- Axle for a small free-running wheel under a floor toy. It stays still while the wheel turns.
- Datum: the outside face of the outer cheek that holds it.
- Two ABS cheeks, each 2.2 mm thick and 4.6 mm apart, so 9 mm over both. Their bores are 1.98 mm.
- The acetal wheel between them has a 2.12 mm bore and is 4 mm wide.
- Pushed in from outside by a bench press, through cheek, wheel and second cheek. It must stop at the right depth by itself.
- Load 2.5 N rolling, plus knocks when the toy is dropped.
- Must not rust on damp floors or work loose.
- Two per toy, 120,000 a year.

At 120,000 a year a headed wire pin is the natural choice: it wastes no steel, and the head comes with the part. C10C forms easily cold, and nickel plating keeps off rust.

The shank is 2 mm, a light press in both 1.98 mm cheek bores and free in the wheel. Bending is no concern: 2.5 N in the middle of a 6.8 mm span gives 4.3 N mm, or 5 MPa.

The head is 3.4 mm across and 0.8 mm high. It lands on the outer cheek, so the press needs no depth stop, and the pin cannot travel inward. A knurl, rolled under the head afterwards, grips the outer cheek and keeps the pin from backing out.

Below the head the shank is 9.4 mm long, 0.4 mm more than the two cheeks span. The second bore is therefore gripped over its full length. Both ends have a 0.2 mm chamfer, and the one on the shank helps it find the wheel and the far cheek.

The part in OpenSCAD (millimetres):

```openscad
// Idler pin. Its head bears on z = 0.

$fn = 96;

PIN = 2;
PIN_POINT = 0.2;
IDLER_PIN_L = 9.4;
PIN_HEAD_D = 3.4;
PIN_HEAD_H = 0.8;

rotate_extrude()
    polygon([
        [0, -IDLER_PIN_L],
        [PIN / 2 - PIN_POINT, -IDLER_PIN_L],
        [PIN / 2, -IDLER_PIN_L + PIN_POINT],
        [PIN / 2, 0],
        [PIN_HEAD_D / 2, 0],
        [PIN_HEAD_D / 2, PIN_HEAD_H - PIN_POINT],
        [PIN_HEAD_D / 2 - PIN_POINT, PIN_HEAD_H],
        [0, PIN_HEAD_H]
    ]);
```
